This rod joins a screw-driven slider in a robot's palm to a finger's lever.

- Each end holds a bought steel pivot ball, 4 mm in diameter and 3 mm wide, on a 2 mm cross pin. With the first ball's centre as datum, the second lies at 26.3 mm.
- Both balls sit in slots 3.1 mm wide. The slot's floor is 3.0 mm from the ball's centre at the tightest end.
- The rod turns freely about the pins. It also tilts sideways by up to 14 degrees in the slots when the finger spreads.
- Load: 490 N of tension at the peak. Springs in the finger keep the rod in tension at all times.
- The balls must not come out sideways.
- Greased, indoors, for a million grips.
- A hand has twelve; 200 hands are built a year.

Tension alone lets the rod be flat and thin. I laser cut it from 1.5 mm 42CrMo4, ream the eyes to 4.02 mm, and swage their rims round the balls. The seat becomes part of a sphere with a mouth of about 3.75 mm, so a 4 mm ball stays in. A screwed rod end would not fit a 3.1 mm slot.

The eye's radius is 2.8 mm, which leaves 0.2 mm to the slot's floor. Beside the ball remain 1.56 x 1.5 mm, so 490 N gives 210 MPa against a yield of 750. The shank, 2.2 mm wide, sees 148 MPa and runs into the eyes by large hollows.

The thickness also settles the tilt. At 14 degrees the eye's edge stands 1.41 mm off the middle of the slot, where 1.55 is free. Blackening finishes it.

The part in CadQuery (millimetres):

```python
"""Push rod. Its eyes are swaged round the balls."""

import math
import cadquery as cq

BALL_D = 4
ROD_L, ROD_T, ROD_W, ROD_EYE = 26.3, 1.5, 2.2, 2.8


def belt(*wheels):
    """The outline that runs anticlockwise round circles (u, v, radius); a negative radius is a hollow."""
    runs = []
    for (u0, v0, r0), (u1, v1, r1) in zip(wheels, wheels[1:] + wheels[:1]):
        turn = math.atan2(v1 - v0, u1 - u0) - math.acos((r0 - r1) / math.hypot(u1 - u0, v1 - v0))
        u, v = math.cos(turn), math.sin(turn)
        runs.append(((u0 + u * r0, v0 + v * r0), (u1 + u * r1, v1 + v * r1)))
    outline = cq.Workplane("YZ").moveTo(*runs[0][0])
    for (_, b), (c, _) in zip(runs, runs[1:] + runs[:1]):
        outline = outline.lineTo(*b).tangentArcPoint(c, relative=False)
    return outline.close()


def rod_outline(eye):
    neck = 2 * ROD_EYE
    low = math.sqrt((eye + neck) ** 2 - (ROD_W / 2 + neck) ** 2) + 0.01
    side = ROD_W / 2 + neck
    return belt((0, 0, eye), (side, low, -neck), (side, ROD_L - low, -neck), (0, ROD_L, eye), (-side, ROD_L - low, -neck), (-side, low, -neck))


balls = cq.Workplane("YZ").pushPoints([(0, 0), (0, ROD_L)]).sphere(BALL_D / 2 + 0.02)

result = rod_outline(ROD_EYE).extrude(ROD_T / 2, both=True).cut(balls)
```
